A drum-shaped toy robot has a shell of stacked rings. This opaque ring joins the base to a clear light band and closes two sensor eyes from above. Heights are from the floor, radii from the drum's axis.

- Outside: radius 49.9 at height 10.2, leaning inward 0.75°.
- Base edge: level at 10.2. A front tongue rises to 25.5, 57.4 wide there, its flanks spreading 3° downward to 1.8 rounds at the foot. From 40° off the front round the back, a lip 1.1 thick, of inner radius 47.1, stands up to 12.2.
- Band: lower edge 1.2 inside a line level at 16.9, arching in front from 3.3 rounds at x = ±36.3 through (x, z) = (0, 40.2), (16.5, 42.2), (31.2, 36.8), (35.1, 29.8). Its inner lip has radius 46.9 to 47.2. A 3.9 × 1.1 slot, 1 behind its front face, must be filled to stop it turning.
- Eyes: 16 mm cans at x ±13, height 25.5. A circuit board lies above them, its underside at 36.5.
- Load: 50 N downward, and the lasting pull of four 2 mm case screws, which clamps the ring between base and band.
- 20,000 a year; no side actions.

The difficulty is closing two round eyes without a side action. The ring's lower edge follows the base's tongue through the eye centres, so it carries only the upper half of each hole, open downward along the mould's pull. White ABS is moulded with the parting on that edge.

The outside leans in and the bore opens by 0.7° upward, so both release the same way. The wall is therefore 2.8 mm thick at the seam and 2.0 mm at the arch. A rebate for the base's lip leaves 1.5 mm of skin; 50 N on it is under 0.2 MPa. The four case screws, at an assumed 200 N each, add about 2.3 MPa. As their pull lasts, creep sets the limit, not the yield at 40 MPa or so; ABS bears some 7 MPa for years, three times as much.

Half collars, 1.2 mm thick and bored 16.4 mm, reach 3.5 mm behind the wall and shut the cans in with 0.2 mm of clearance. The flanks have 0.2 mm of play, so the level edges seat first. A tab of 3.7 × 0.9 mm stands 2.3 mm above the front edge and fills the band's slot.

CAD program (build123d, mm):

```python
"""Lower ring."""

from functools import cache
from math import cos, radians, sin, sqrt, tan, tanh
from build123d import *

wall = 2.0
rib = 1.2
draft = 0.7
play = 0.3
drum_r = 50
lean = 0.75  # the skin narrows upward
skirt_z = 3
seam_z = 10.2
tongue_x, tongue_round = 28.7, 1.8
tongue_lean = 3  # the mould's halves shut along the flanks, which would gall if upright
lap_w = 1.1
lap_h = 2
lap_play = 0.2
eye_x, eye_z, eye_hole_d, eye_round = 13, 25.5, 16.4, 0.5
flank_play, flank_from = 0.2, 24  # on the upright flanks of tongue and brow, outside this x
collar_depth = 5.5
key_w, key_t, key_cover, key_play = 3.7, 0.9, 1, 0.1  # a white key in a slot of each band shows as a pale patch through its unbroken clear face
band_z, band_w = 16.9, 2.4
brow = [(0, 40.2), (7.4, 41.1), (16.5, 42.2), (25.2, 40.7), (31.2, 36.8), (35.1, 29.8), (36.3, 20.2)]
brow_foot_r, brow_lean = 3.3, 2
brow_top = 45
main_z = 36.5
UP = (Align.CENTER, Align.CENTER, Align.MIN)


def skin(z):
    """The drum's outer radius."""
    return drum_r - (z - skirt_z) * tan(radians(lean))


def bore(z):
    """The inner radius of base and lower ring, which widens upward."""
    crest = max(z for _, z in brow) - band_w / 2
    return skin(crest) - wall - (crest - z) * tan(radians(draft))


def drum(radius, z0, z1, inset=0.0):
    return Solid.make_cone(radius(z0) - inset, radius(z1) - inset, z1 - z0, Plane.XY.offset(z0))


def seam_line():
    """Half of the seam between base and lower ring, seen from the front."""
    foot = tongue_x + (eye_z - seam_z) * tan(radians(tongue_lean))
    with BuildLine() as line:
        Polyline((0, eye_z), (tongue_x, eye_z), (foot, seam_z), (foot + 2 * tongue_round, seam_z))
        fillet(line.vertices().group_by(Axis.Y)[0].sort_by(Axis.X)[0], tongue_round)
    return line.edges().sort_by(Axis.X)[:-1]


def brow_line():
    """Half of the lower band's middle line, seen from the front."""
    with BuildLine():
        down = (sin(radians(brow_lean)), -cos(radians(brow_lean)))
        knee = (brow[-1][0], band_z + brow_foot_r * (1 - sin(radians(brow_lean))))
        arch = Spline(*brow[:-1], knee, tangents=((1, 0), down))
        foot = JernArc(knee, down, brow_foot_r, 90 - brow_lean)
    return [arch.edge(), foot.edge()]


@cache
def under(line, offset=0.0, spread=0.0, inner=25, outer=110, depth=70):
    """What lies under a seam, which crosses the wall squarely and runs on level round the back. spread moves its flanks outward."""
    runs, start = [], Vector(0, eye_z)
    for edge in line():
        if line is seam_line and (edge @ 0 - start).length > 1e-3:
            edge = edge.reversed()
        start, count = edge @ 1, 40 if edge.geom_type == GeomType.BSPLINE else 10
        points = [edge @ (k / count) + (edge % (k / count)).rotate(Axis.Z, 90) * offset for k in range(count + 1)]
        runs.append([((p.X + spread * tanh((p.X / flank_from) ** 6)) / skin(p.Y), p.Y) for p in points])
    left = [[(-s, z) for s, z in run[::-1]] for run in runs[::-1]]
    runs = [*left[:-1], left[-1] + runs[0][1:], *runs[1:]]
    rims = []
    for r in (inner, outer):
        wrapped = [[Vector(r * s, -r * sqrt(1 - s * s), z) for s, z in run] for run in runs]
        wrapped.append([wrapped[-1][-1], Vector(0, r, wrapped[0][0].Z), wrapped[0][0]])
        rims.append([Edge.make_three_point_arc(w[0], w[len(w) // 2], w[-1]) if max(abs(p.Z - w[0].Z) for p in w) < 1e-6
                     else Edge.make_spline(w, parameters=list(range(len(w)))) for w in wrapped])
    top = [Face(Wire([a, Edge.make_line(a @ 1, b @ 1), b, Edge.make_line(b @ 0, a @ 0)])) if a.geom_type == GeomType.CIRCLE
           else Face.make_surface_from_curves(a, b) for a, b in zip(*rims)]
    sides = [Face.extrude(edge, (0, 0, -depth)) for rim in rims for edge in rim]
    return Solid(Shell([*top, *sides, *(face.moved(Pos(0, 0, -depth)) for face in top)])).fix()


def eye_bores(d):
    return [Solid.make_cylinder(d / 2, 20, Plane((x, -drum_r - 5, eye_z), z_dir=(0, 1, 0))) for x in (-eye_x, eye_x)]


@cache
def eyed_drum(z0, z1):
    """The drum with both eye holes, whose mouths are rounded."""
    with BuildPart() as blank:
        add(drum(skin, z0, z1))
        add(eye_bores(eye_hole_d), mode=Mode.SUBTRACT)
        fillet(blank.edges().filter_by(GeomType.BSPLINE), eye_round)
    return blank.part


def key(root, tip, grow=0.0):
    """The tab at the front that clocks a light band, behind the band's face; with grow, its slot."""
    with BuildPart() as tab:
        with BuildSketch(Plane.XY.offset(root)):
            with Locations((0, key_cover + key_play + key_t / 2 - skin(root))):
                Rectangle(key_w + 2 * grow, key_t + 2 * grow)
        extrude(amount=abs(tip - root), dir=(0, 0, tip - root))
    return tab.part


@cache
def make_lower_ring():
    with BuildPart() as collars:  # they shut the transducers into the tongue
        add(eye_bores(eye_hole_d + 2 * rib))
        add(eye_bores(eye_hole_d), mode=Mode.SUBTRACT)
        add(drum(skin, seam_z, main_z - play, 1), mode=Mode.INTERSECT)
        add(drum(bore, seam_z, brow_top, collar_depth - wall), mode=Mode.SUBTRACT)
    with BuildPart() as ring:
        add(eyed_drum(seam_z - 1, brow_top))
        add(drum(bore, seam_z - 1, brow_top), mode=Mode.SUBTRACT)
        add(collars.part)
        add(under(brow_line, -band_w / 2, -flank_play), mode=Mode.INTERSECT)
        add(under(seam_line, 0, flank_play), mode=Mode.SUBTRACT)
        with Locations((0, 0, seam_z - 1)):  # rebate for the lap
            Cylinder(bore(seam_z) + lap_w + lap_play, lap_h + lap_play + 1, align=UP, mode=Mode.SUBTRACT)
        add(key(brow[0][1] - band_w, brow[0][1] + band_w / 2 - key_play))
    return ring.part


result = make_lower_ring()
```
